Inside a slower-turning tube, a slim shaft drives a robot's tool flange from a motor almost a metre away. It transmits 9.55 N m at peak and runs at up to 4,025 rpm. Count from the rear face of its front ball bearing, 12 x 24 x 6, which must fix it lengthways. Ahead, a mitre gear with 12 mm bore and a 4 mm keyway sits from 10 to 25. Behind, seal lips run on it between 2 and 7 and between 839 and 847. Three needle bearings without inner rings, for 12 mm, are centred 144, 685 and 832 behind. A coupling, 12 mm bore with a 4 mm keyway, takes the shaft's last 17 mm, from 848 to 865 behind; it gives way as the shaft grows. The yearly number is 800.

Needle rollers and two seal lips run straight on this shaft, so its surface must be hard and ground. Shafting is sold like that in 12 mm, so the piece keeps one diameter from end to end. It needs only cutting to 891 mm, one groove and two keyseats.

The longest free span is 685 − 144 = 541 mm. Simply supported, a 12 mm steel shaft of that length whirls at about 5,000 rpm, above the 4,025 it runs at.

Torque is no problem. The keyseats are 2.5 mm deep and leave a 9.5 mm circle, where 9.55 N m gives 57 MPa in shear.

A groove 1.1 mm wide and 11.4 in diameter, just behind the front bearing, takes a snap ring. With a 4 mm spacer and the mitre gear on the other side, the bearing's inner ring is held both ways. The rear end has no shoulder, so it is free to move with the coupling.

The part in build123d (millimetres):

```python
"""Twist shaft, along z with its front end up. The rear face of the front ball bearing, from which the brief counts, lies at z = 986."""

import math
from typing import NamedTuple
from build123d import *

FOREARM_LENGTH = 1025  # level of the mitre gear's apex
FLOOR = Location()
STOCK = 3
LEAD = 0.6  # lead-in of bores and spigots
DRILL_POINT = 140
WAYS = {"+X": (1, 0, 0), "-X": (-1, 0, 0), "+Y": (0, 1, 0), "-Y": (0, -1, 0), "+Z": (0, 0, 1), "-Z": (0, 0, -1)}


class ORing(NamedTuple):
    """Its groove squeezes it by a fifth, and it fills three quarters of the groove."""
    bore: float
    cord: float

    @property
    def deep(self):
        return 0.8 * self.cord

    @property
    def wide(self):
        return 1.3 * self.cord


def polar(radius, angle, at=(0, 0)):
    return (at[0] + radius * math.cos(math.radians(angle)), at[1] + radius * math.sin(math.radians(angle)))


def ring(circle, count, start=0, at=(0, 0)):
    """Places evenly spaced on a bolt circle."""
    return [polar(circle / 2, start + 360 * k / count, at) for k in range(count)]


class Side(NamedTuple):
    """A face square to an axis: the way it looks and its level. Places on it are (x, y), (x, z) or (y, z)."""
    way: str
    level: float

    def down(self, depth):
        return Side(self.way, self.level - depth * sum(WAYS[self.way]))

    def back(self):
        return Side({"+": "-", "-": "+"}[self.way[0]] + self.way[1], self.level)

    def point(self, u=0, v=0):
        return Vector({"X": (self.level, u, v), "Y": (u, self.level, v), "Z": (u, v, self.level)}[self.way[1]])

    def at(self, u=0, v=0, angle=0):
        """Where a piece stands on the face, its x turned from u toward v."""
        return Plane(self.point(u, v), self.point(*polar(1, angle)) - self.point(), WAYS[self.way]).location

    def plane(self):
        return Plane(self.point(), self.point(1, 0) - self.point(), WAYS[{"X": "+X", "Y": "-Y", "Z": "+Z"}[self.way[1]]])


class Flat(NamedTuple):
    """An open face: the stock above it goes, inside a round (d) or a rectangle (width, height); fit: it gets a finishing pass."""
    name: str
    side: Side
    size: object
    at: tuple = (0, 0)
    stock: float = STOCK
    hole: float = 0  # open in the middle
    fit: bool = False


class Bore(NamedTuple):
    """A round seat or recess; cored: what is open already; island: a spigot that stays in it."""
    name: str
    side: Side
    d: float
    depth: float
    at: tuple = (0, 0)
    cored: float = 0
    fit: bool = False
    island: float = 0


class Pocket(NamedTuple):
    """A window or recess round the given circles (u, v, radius); rim: only so much of it is metal; frame: of a slanted one; fit: its floor gets a finishing pass."""
    name: str
    side: Side
    circles: list
    depth: float
    rim: float = 0
    frame: Location = FLOOR
    fit: bool = False


class Groove(NamedTuple):
    """An undercut in a bore, from the side's level down."""
    name: str
    side: Side
    d: float
    width: float
    bore: float
    at: tuple = (0, 0)


class Track(NamedTuple):
    """A round-ended slot about the origin: the radius of its middle, and the angles of its ends' centres."""
    name: str
    side: Side
    radius: float
    width: float
    start: float
    end: float
    depth: float


class Lead(NamedTuple):
    """The lead-in of a bore that is cut from the other side."""
    name: str
    side: Side
    d: float
    at: tuple = (0, 0)


class Spots(NamedTuple):
    """Seats for screw heads, cut by a flat drill."""
    name: str
    side: Side
    at: list
    d: float
    depth: float


class Holes(NamedTuple):
    """Drilled holes; tapped if they have a pitch; sink: (d, depth) of a counterbore, cone: d of a countersink; on: how deep the drill runs on; frame: of a slanted hole."""
    name: str
    side: Side
    at: list
    d: float
    depth: float
    pitch: float = 0
    reamed: bool = False
    through: bool = False
    sink: tuple = None
    cone: float = 0
    on: float = 0
    frame: Location = FLOOR
    point: float = DRILL_POINT

    @property
    def drill(self):
        return round(20 * (self.d - self.pitch - 0.2 * self.reamed)) / 20

    @property
    def drilled(self):
        """Depth of the drill's full diameter."""
        return self.on or self.depth + (0 if self.through else 2 * self.pitch + self.reamed)


def outline(points):
    """A sketch through (u, v) or (u, v, corner radius)."""
    with BuildSketch() as shape:
        Polygon(*[p[:2] for p in points], align=None)
        for p in points:
            if len(p) > 2 and p[2]:
                fillet(shape.vertices().sort_by_distance((*p[:2], 0))[0], p[2])
    face = shape.sketch.face()
    return face if face.normal_at().Z > 0 else -face


def tangents(circles):
    """For circles in anticlockwise order: the angle at which the outer tangent leaves each for the next."""
    return [math.degrees(math.atan2(b[1] - a[1], b[0] - a[0]) - math.acos((a[2] - b[2]) / math.dist(a[:2], b[:2]))) for a, b in zip(circles, circles[1:] + circles[:1])]


def hull(circles, inset=0):
    """A sketch stretched round circles (u, v, radius), given anticlockwise."""
    angles = tangents(circles)
    with BuildSketch() as shape:
        with BuildLine():
            for c, following, start, end in zip(circles, circles[1:] + circles[:1], angles[-1:] + angles[:-1], angles):
                CenterArc(c[:2], c[2] - inset, start, (end - start) % 360)
                Line(polar(c[2] - inset, end, c), polar(following[2] - inset, end, following))
        make_face()
    return shape.sketch.face()


def curved_slot(track):
    with BuildSketch() as shape:
        with BuildLine() as middle:
            CenterArc((0, 0), track.radius, track.start, track.end - track.start)
        SlotArc(middle.edge(), track.width)
    return shape.sketch.face()


def slab(shape, side, height, draft=0, edge=0):
    """A sketch drawn up from a side, with draft, its far edge rounded."""
    with BuildPart() as solid:
        extrude(side.plane() * shape, height, dir=WAYS[side.way], taper=draft)
        if edge:
            fillet(solid.faces().sort_by(Axis((0, 0, 0), WAYS[side.way]))[-1].edges(), edge)
    return solid.part


def turned(profile, axis="Z", at=(0, 0)):
    """A profile of (radius, level) or (radius, level, corner radius) revolved about an axis through a place."""
    place = Plane(Side("+" + axis, 0).at(*at))
    with BuildPart() as solid:
        revolve(Plane(place.origin, place.x_dir, -place.y_dir) * outline(profile), Axis(place.origin, place.z_dir))
    return solid.part


def stepped(steps, start=0, bore=0, edge=LEAD):
    """The profile of a round piece from its (diameter, level reached), with both ends chamfered."""
    levels = [start] + [z for _, z in steps]
    outer = [p for (d, z), low in zip(steps, levels) for p in ((d / 2, low), (d / 2, z))]
    (r0, z0), (r1, z1), r = outer[0], outer[-1], bore / 2
    inner = [(r + edge, z1), (r, z1 - edge), (r, z0 + edge), (r + edge, z0)] if bore else [(0, z1), (0, z0)]
    return [(r0 - edge, z0), (r0, z0 + edge), *outer[1:-1], (r1, z1 - edge), (r1 - edge, z1), *inner]


def cutter(cut):
    """The room that one hole, bore or groove takes, below z = 0."""
    r = cut.d / 2
    if isinstance(cut, Groove):
        return turned([(0, 0), (r, 0), (r, -cut.width), (0, -cut.width)])
    if isinstance(cut, Lead):
        return turned([(0, 0), (r + LEAD, 0), (r - 1, -LEAD - 1), (0, -LEAD - 1)])
    if isinstance(cut, Spots):
        return turned([(0, 0), (r, 0), (r, -cut.depth), (0, -cut.depth)])
    if isinstance(cut, Bore):
        if cut.island:
            s = cut.island / 2
            return turned([(s - LEAD, 0), (r, 0), (r, -cut.depth), (s, -cut.depth), (s, -LEAD)])
        return turned([(0, 0), *([(r + LEAD, 0), (r, -LEAD)] if cut.fit else [(r, 0)]), (r, -cut.depth), (0, -cut.depth)])
    mouth = [(cut.sink[0] / 2, 0), (cut.sink[0] / 2, -cut.sink[1]), (r, -cut.sink[1])] if cut.sink else [(cut.cone / 2, 0), (r, r - cut.cone / 2)] if cut.cone else [(r, 0)]
    core = cut.drill / 2
    tip = cut.drilled + core / math.tan(math.radians(cut.point / 2))
    end = [(0, -cut.depth)] if cut.through else [(core, -cut.depth), (core, -cut.drilled), (0, -tip)] if cut.drilled > cut.depth and core < r else [(0, -tip)]
    return turned([(0, 0), *mouth, (r, -cut.depth), *end])


def machine(cuts):
    """Takes faces, seats, pockets and holes out of the piece that is being built."""
    for cut in cuts:
        if isinstance(cut, Flat):
            with BuildSketch(cut.side.plane()) as area:
                with Locations(cut.at):
                    Rectangle(*cut.size) if isinstance(cut.size, tuple) else Circle(cut.size / 2)
            extrude(area.sketch, cut.stock + 1, dir=WAYS[cut.side.way], mode=Mode.SUBTRACT)
        elif isinstance(cut, Pocket):
            add(cut.frame * slab(hull(cut.circles), cut.side.back(), cut.depth), mode=Mode.SUBTRACT)
        elif isinstance(cut, Track):
            add(slab(curved_slot(cut), cut.side.back(), cut.depth), mode=Mode.SUBTRACT)
        else:
            room, frame = cutter(cut), cut.frame if isinstance(cut, Holes) else FLOOR
            with Locations(*[frame * cut.side.at(*p) for p in (cut.at if isinstance(cut, (Holes, Spots)) else [cut.at])]):
                add(room, mode=Mode.SUBTRACT)


class Plug(NamedTuple):
    """A round motor connector: its thread and the socket's height; the plug's nut, its length to the cable, its nose, and the level of an angled one's arm."""
    thread: float
    pitch: float
    socket: float
    nut: float
    length: float
    nose: float
    arm: float


M17 = Plug(17, 1, 10, 22, 36, 14, 20)
M23 = Plug(23, 1, 12, 27, 36, 20, 23)


class Motor(NamedTuple):
    """AC servo. Its face lies on z = 0, its short shaft points to -z through a seal; stator, brake and encoder follow each other."""
    title: str
    square: float
    flange: float
    pilot: float
    circle: float
    screw: int
    shaft: float
    shaft_length: float
    shoulder: float
    stator: float
    brake: float
    encoder: float
    cap: float  # the encoder's diameter
    sockets: float  # from the axis
    power: Plug
    signal: Plug  # always another size, so the two can't be swapped
    end_screw: int
    seal: ORing  # in its face, round the pilot
    kg: float

    def holes(self, at=(0, 0)):
        return ring(self.circle, 4, 45, at)

    @property
    def on_cap(self):
        return self.sockets < self.cap / 2

    @property
    def socket_level(self):
        return self.stator + self.brake + self.encoder * self.on_cap

    @property
    def connectors(self):
        """Power and encoder: the place along x, and the size."""
        return (-self.sockets, self.power), (self.sockets, self.signal)

    def plugs(self, face, power_angle=0, encoder_angle=0):
        """Where the power plug and the encoder plug stand."""
        return [face * Location((x, 0, self.socket_level), (0, 0, angle)) for (x, _), angle in zip(self.connectors, (power_angle, encoder_angle))]


SMALL = Motor("AC servo motor 1 kW, 200 V, 3.18 N m, 9.55 at peak, to 5000 rpm, IP65, with 24 V brake of 3.8 N m and absolute encoder", 80, 10, 70, 90, 6, 19, 45, 3, 125, 45, 35, 72, 17, M23, M17, 6, ORing(73, 1.5), 4)
KEYS = {12: (4, 2.5, 1.8), 17: (5, 3, 2.3), 19: (6, 3.5, 2.8), 24: (8, 4, 3.3), 28: (8, 3.1, 2.2), 30: (8, 3.1, 2.2), 32: (10, 5, 3.3)}  # DIN 6885, the low form on the bend tube: width, depth in the shaft, depth in the hub
PLATE_REAR = 135
STOOL_LENGTH = 60
ROLL_GEAR_X = 169
TWIST_SHAFT = 12
CIRCLIPS = {12: (1, 11.4, 1.1, 0, 2.4), 24: (1.2, 24.8, 1.3, 0, 2.2), 28: (1.5, 26.6, 1.6, 4.7, 3.2), 42: (1.75, 44.5, 1.85, 5.9, 4.1), 47: (1.5, 48.2, 1.7, 0, 2.9), 72: (1.5, 73.2, 1.7, 0, 3.5)}


class Mitre(NamedTuple):
    """A stock mitre gear, pressed on its shaft over a key; levels are measured from the apex."""
    module: float
    teeth: int
    face: float
    hub: float
    floor: float
    back: float
    recess: float
    bore: float

    @property
    def middle(self):
        return (self.floor + self.back) / 2


TUBE_MITRE = Mitre(2, 30, 11, 44, 42, 62, 36, 30)
TWIST_MITRE = Mitre(1.5, 24, 8.5, 24, 14, 29, 21, 12)
CROSS_FACE = 14
CROSS_GEAR_Y = 78
CROSS_BORE = 17
TUBE_END = 28
NOSE_BEARING = (12, 24, 6)
SPACER = 4
NOSE_BEARING_X = FOREARM_LENGTH - TWIST_MITRE.back - SPACER - NOSE_BEARING[2]
TUBE_BEARING_X = ROLL_GEAR_X + 6
TWIST_REAR, TWIST_FRONT = PLATE_REAR - STOOL_LENGTH + SMALL.shaft_length + 1, FOREARM_LENGTH - TWIST_MITRE.floor + 1
KEY_LENGTH = {12: 14, 17: 12, 19: 14, 28: 16, 30: 16}
CROSS_KEYS = ((TWIST_MITRE.bore, TWIST_MITRE.middle), (CROSS_BORE, CROSS_GEAR_Y + CROSS_FACE / 2))  # diameter and level
TUBE_KEYS = ((TUBE_END, TUBE_BEARING_X - 2 - KEY_LENGTH[TUBE_END] / 2), (TUBE_MITRE.bore, FOREARM_LENGTH - TUBE_MITRE.middle))
TWIST_KEYS = ((TWIST_SHAFT, TWIST_REAR + 8), (TWIST_SHAFT, FOREARM_LENGTH - TWIST_MITRE.middle))


def grooved(profile, level, d, width):
    """A stepped profile with a groove from the level up."""
    k = next(k for k, p in enumerate(profile) if p[1] > level)
    r = profile[k][0]
    return [*profile[:k], (r, level), (d / 2, level), (d / 2, level + width), (r, level + width), *profile[k:]]


def clip_groove(profile, d, level, way):
    """The groove for a circlip that bears at the level and lies that way from it."""
    _, floor, slot, *_ = CIRCLIPS[d]
    return grooved(profile, level - slot * (way < 0), floor, slot)


def keyseat(d, level):
    """For a round-ended key on the +x side of a shaft."""
    width, depth, _ = KEYS[d]
    half = (KEY_LENGTH[d] - width) / 2
    return Pocket("keyseat", Side("+X", d / 2 + 0.5), [(0, level - half, width / 2), (0, level + half, width / 2)], depth + 0.5)


TWIST_PROFILE = clip_groove(stepped([(TWIST_SHAFT, TWIST_FRONT)], TWIST_REAR), TWIST_SHAFT, NOSE_BEARING_X, -1)
CROSS_CUTS, TUBE_CUTS, TWIST_CUTS = ([keyseat(*key) for key in keys] for keys in (CROSS_KEYS, TUBE_KEYS, TWIST_KEYS))
outside = turned(TWIST_PROFILE)
core = None
cuts = TWIST_CUTS

with BuildPart() as casting:
    add(outside)
    if core:
        add(core, mode=Mode.SUBTRACT)
    machine(cuts)

result = casting.part
```
